A window robot stands on two turning mops. Each hangs on an upright shaft driven by a gear wheel, and 100,000 shafts are needed a year. Heights are in mm from the pane.

- Lower ball bearing: 8 x 16 x 5, z 25.5 to 30.5, fixed in the housing.
- Upper ball bearing: 6 x 13 x 5, z 46.5 to 51.5, in a cover that is lowered on last.
- Acetal gear wheel: hub 12.4 across, between z 32.5 and 45.7, fitted from above.
- Mop disc: hub from z 10.5 to 19.5, fitted from below and removable. A 1.5 steel washer under it passes the torque to the disc, and an M4 screw holds both.
- Torque: 1 N m running, 2 N m peak, in both directions.
- Vacuum and gear push the shaft upward with up to 52 N.
- The lower end is wet with glass cleaner.

Torque must enter through plastic and leave through a thin washer, both removable, so I use squares instead of pins or keys. The shaft is turned from free-cutting steel bar, its two 6.2 mm squares are milled, and nickel plating protects it from the water.

It is 42.3 mm long and 8 mm across. A 10 mm collar sits on the lower bearing's inner ring, which is pressed on the shaft, and sets the wheel's height. Should that press fit creep under the upward push, the shoulder at z 46.2 meets the upper bearing after 0.3 mm.

The top journal is 5.98 mm, so it slides into its bearing as the cover comes down.

The lower end has an M4 thread 10 mm deep. This is the weakest section: taken as a tube of 6.2 by 4 mm, it sees about 52 MPa in shear at 2 N m, which is low for this steel.

The part in FreeCAD (millimetres):

```python
"""Disc shaft."""

import FreeCAD as App
import Part
from FreeCAD import Vector

DISC_TOP = 19.5
SHAFT_Z = 9
FLOOR_Z = 25.5
LOWER_BEARING = (8, 10.6, 16, 5)
FLATS, COLLAR_D, COLLAR_H = 6.2, 10, 2  # a square drives wheel and disc
COLLAR_Z = FLOOR_Z + LOWER_BEARING[3]
SHOULDER_Z = 46.2
SHAFT_TOP, SHAFT_THREAD, SHAFT_TAP_DEPTH = 51.3, 4, 10
UPPER_JOURNAL = 5.98  # 5.988 when plated: it slides into its bearing


def hole(z0, z1, d):
    return Part.makeCylinder(d / 2, z1 - z0, Vector(0, 0, z0))


def flats(z0, z1):
    """Four blocks that leave a square between z0 and z1."""
    block = Part.makeBox(2 * (r + 1), r + 2 - FLATS / 2, z1 - z0, Vector(-r - 1, FLATS / 2, z0))
    return [block.rotated(Vector(0, 0, 0), Vector(0, 0, 1), angle) for angle in (0, 90, 180, 270)]


r, top, collar = LOWER_BEARING[0] / 2, UPPER_JOURNAL / 2, COLLAR_Z + COLLAR_H
points = [(0, SHAFT_Z), (r - 0.3, SHAFT_Z), (r, SHAFT_Z + 0.3), (r, COLLAR_Z), (COLLAR_D / 2, COLLAR_Z), (COLLAR_D / 2, collar), (r, collar),
          (r, SHOULDER_Z - 0.3), (r - 0.3, SHOULDER_Z), (top, SHOULDER_Z), (top, SHAFT_TOP - 0.5), (top - 0.5, SHAFT_TOP), (0, SHAFT_TOP)]
half_section = Part.Face(Part.makePolygon([Vector(x, 0, z) for x, z in points + points[:1]]))
shaft = half_section.revolve(Vector(0, 0, 0), Vector(0, 0, 1), 360)
for block in flats(SHAFT_Z, DISC_TOP) + flats(collar, SHOULDER_Z):
    shaft = shaft.cut(block)
shaft = shaft.cut(hole(SHAFT_Z, SHAFT_Z + SHAFT_TAP_DEPTH, SHAFT_THREAD))
shaft = shaft.cut(hole(SHAFT_Z, SHAFT_Z + SHAFT_TAP_DEPTH + 2.5, 3.3))

result = shaft.removeSplitter()
Part.show(result)
```
